- Loose leads run through the middle of a robot's forearm drive, where a hollow shaft spins at about 2,100 rpm. This part must keep them off it.
- It turns with the forearm, ±180° against the elbow behind, so the leads twist and shift in it.
- Datum: front face of the web in the forearm's mounting ring; back is toward the elbow.
- The ring has a 34 mm bore and three M3 threads on a 46 mm circle.
- The spinning parts run from 9 to 104.5 mm behind the datum; their bore is 36 mm at its narrowest.
- In front of the ring there is open room 94 mm across. On the web's front face itself, twelve M5 screws with washers leave a circle of 62 mm clear.
- No load beyond the leads' own push. Dry, indoors. 500 a year.

The leads need as wide a passage as the 36 mm spinning bore allows. A thin turned tube gives it: 33.9 mm outside, 30 mm inside. That leaves 1.05 mm to the shaft all round. With no load to carry, 6061 aluminium is enough, and it turns easily.

The tube reaches 108 mm behind the datum, 3.5 mm past the end of the spinning parts, so the leads come out clear of their edge. The ring's bore guides it. A 54 mm flange, 4 mm thick, sits on the front face with three M3 screws, so the sleeve goes in and comes out from the forearm side. The front mouth has a 1.5 mm chamfer and the rear edges 0.5 mm, as the leads move there with every turn.

The part in CadQuery (millimetres):

```python
"""Cable sleeve. z = 0 lies 10 mm behind the datum, which is at z = 10; z runs forward, toward the forearm."""

import cadquery as cq

CLEARANCE = {3: 3.4}
LEAD_IN = 0.5
RING_WEB = 10
SLEEVE_D = 34
SLEEVE_PCD = 46
C = LEAD_IN
SLEEVE_R = SLEEVE_D / 2 - 0.05
SLEEVE = [
    (15, -98 + C),
    (15 + C, -98),
    (SLEEVE_R - C, -98),
    (SLEEVE_R, -98 + C),
    (SLEEVE_R, RING_WEB),
    (27, RING_WEB),
    (27, RING_WEB + 4 - C),
    (27 - C, RING_WEB + 4),
    (15 + 1.5, RING_WEB + 4),
    (15, RING_WEB + 4 - 1.5),
]


def make_cable_sleeve():
    return (
        cq.Workplane("XZ")
        .polyline(SLEEVE)
        .close()
        .revolve(360, (0, 0), (0, 1))
        .faces(">Z")
        .workplane(origin=(0, 0, 0))
        .polarArray(SLEEVE_PCD / 2, 0, 360, 3)
        .hole(CLEARANCE[3])
    )


result = make_cable_sleeve()
```
